The rod that holds a robot's rear axle sideways ends in two ball studs, and each stud needs an anchor; one part should serve both places, 100 a year. The stud is M10, with a 22 mm shank of which the last 17 mm are threaded, a 15 mm hexagon that seats on the anchor, and its ball 20 mm off that seat; the lock nut is 11.4 mm high. On the frame, the anchor lies on the flat face of a steel tube that ends 20 mm from the stud's axis. On the axle it meets a steel plate edge-on, 40 mm from that axis. The rod pushes and pulls with up to 1,000 N, in mud and rain.

Both neighbours are steel, so a flat S235 tab, laser-cut, tumbled and welded, fits both. It reaches 40 mm from the hole: on the axle that just meets the plate, and on the frame it gives a 20 mm lap on the tube.

The ball's offset governs the thickness. On the axle, 1,000 N acts 24 mm from the tab's middle plane, so 24 N m bends the tab, whose weakest section, beside the hole, is 17.5 × 8 mm: 24,000 / 187 = 129 MPa. The direct pull adds 1,000 / 140 = 7 MPa, which makes 136 MPa, 58% of yield. Eight millimetres also covers the shank's 5 mm without thread, and with the 11.4 mm nut it takes 19.4 of the shank's 22 mm.

The 10.5 mm hole clears the stud, and the 28 mm width seats its hexagon fully. The tab ends 15 mm beyond the hole's centre. Its corners have a 3 mm radius. Bare S235 would rust in mud and rain, so the tab is painted black once it is welded on.

CAD program (CadQuery, mm):

```python
"""Panhard tab."""

import cadquery as cq

ARM_T = 8
PANHARD_TAB = 40


def oblong(x0, x1, y0, y1):
    return [(x0, y0), (x1, y0), (x1, y1), (x0, y1)]


outline = oblong(-PANHARD_TAB, 15, -14, 14)
t = ARM_T
radius = 3
circles = [(0, 0, 10.5)]

result = cq.Workplane("XY").polyline(outline).close().extrude(t).edges("|Z").fillet(radius)
for x, y, d in circles:
    result = result.cut(cq.Workplane("XY").center(x, y).circle(d / 2).extrude(t))
```
